An aerator's hand lever swings on this shaft, which also passes the pull on to a linkage beside it. Two greased bosses with a 19.5 mm bore, 24 mm long, hold its ends; their inner faces are 165 mm apart. Measured from the left one, a 6 mm arm with a 25.6 mm hole is welded on, centred at 37 mm, and the lever's two 5 mm cheeks, which sit on top of the shaft with round 25.4 mm notches, open below, at 123 to 128 and 154 to 159 mm. The driver pulls 200 N at 684 mm from the axis, and the linkage answers with 1.6 kN at the arm. The lever turns about 25 degrees, outdoors, and must not shift endways by more than 1 mm or so. One per machine, 200 a year.

Between the cheeks and the arm the shaft carries 200 N x 0.684 m = 137 Nm. At 25.4 mm diameter that is 43 MPa in shear. The linkage's 1.6 kN adds about 58 Nm of bending at the arm, or 36 MPa, and together they make some 80 MPa. S355 leaves a wide margin, also beside the welds.

The middle is therefore left at the full 25.4 mm bar size, which fits the arm's hole and the cheeks' notches. Only the ends are turned down, to 19.05 mm over 24 mm, so they fill the bosses with 0.45 mm of play for grease.

The shoulders are 164 mm apart. They stop the shaft between the bosses with 1 mm of end play in all, and no collars or rings are needed. A 1 mm chamfer on each end helps the bosses on. The shaft is powder coated after welding, with the bearing ends masked.

CAD program (OpenSCAD, mm):

```openscad
// Lever shaft, along z to the right. z = 0 is its left shoulder, 0.5 mm to the right of the left boss's inner face.

$fn = 96;

PLAY = 0.5; // end play of pivots
SHAFT_D = 19.05;
INCH = 25.4;
DECK_BOLT_X = 152;
GEARBOX_X = 8;
BOSS_L = 24;
FOOT_OFFSET = 2; // from the bolts that hold a boss to the boss's left end

LEVER_FOOT_X = [GEARBOX_X - 45, DECK_BOLT_X];
LEVER_SHAFT = [LEVER_FOOT_X[0] + FOOT_OFFSET + BOSS_L + PLAY, LEVER_FOOT_X[1] + FOOT_OFFSET - PLAY]; // between the shoulders
LEVER_SHAFT_L = LEVER_SHAFT[1] - LEVER_SHAFT[0];
CHAMFER = 1;

module journals() {
    length = LEVER_SHAFT_L + 2 * BOSS_L;
    translate([0, 0, -BOSS_L])
        rotate_extrude()
            polygon([
                [0, 0],
                [SHAFT_D / 2 - CHAMFER, 0],
                [SHAFT_D / 2, CHAMFER],
                [SHAFT_D / 2, length - CHAMFER],
                [SHAFT_D / 2 - CHAMFER, length],
                [0, length]
            ]);
}

module shaft() {
    union() {
        cylinder(d = INCH, h = LEVER_SHAFT_L);
        journals();
    }
}

shaft();
```
